A palletizing robot keeps its load level through a straight link between two pivots 1280 mm apart, and this piece is the body of that link. At each end a cast steel eye is welded on: its spigot, 25.4 mm at the root and 14 mm long, begins 95 mm from the pivot, in front of a 36.9 mm shoulder. The link carries 10 kN in either direction on a lever of 190 mm at worst, where its stretch may tilt the load by no more than 0.1°. It works indoors, in dust and splashes, and 400 are made a year.

Pure push and pull over a long span suits a tube. I take drawn S355 tube, 34.9 mm outside with a 4.76 mm wall: its bore fits the spigots as delivered, its outside lies just within the eyes' shoulders, and the steel welds easily.

The length is 1280 − 2 × 95 = 1090 mm, sawn square. Nothing else is machined.

Buckling comes first. With 52,600 mm⁴ and pinned ends 1280 mm apart, the rod gives way at about 66 kN, more than six times its load. The stress is 10,000 / 451 = 22 MPa. Under 10 kN the tube changes length by 0.12 mm, which on the 190 mm lever is 0.035° of tilt.

The part in FreeCAD (millimetres):

```python
"""Lower rod."""

import FreeCAD as App
import Part
from FreeCAD import Vector

LOWER_ARM = 1280
EYE_NECK = 95
ROD_TUBE = (34.925, 4.76)


def tube_bore(tube):
    return tube[0] - 2 * tube[1]


tube = ROD_TUBE
start = EYE_NECK
end = LOWER_ARM - EYE_NECK

outside = Part.makeCylinder(tube[0] / 2, end - start, Vector(0, 0, start))
bore = Part.makeCylinder(tube_bore(tube) / 2, end - start, Vector(0, 0, start))

result = outside.cut(bore)
Part.show(result)
```
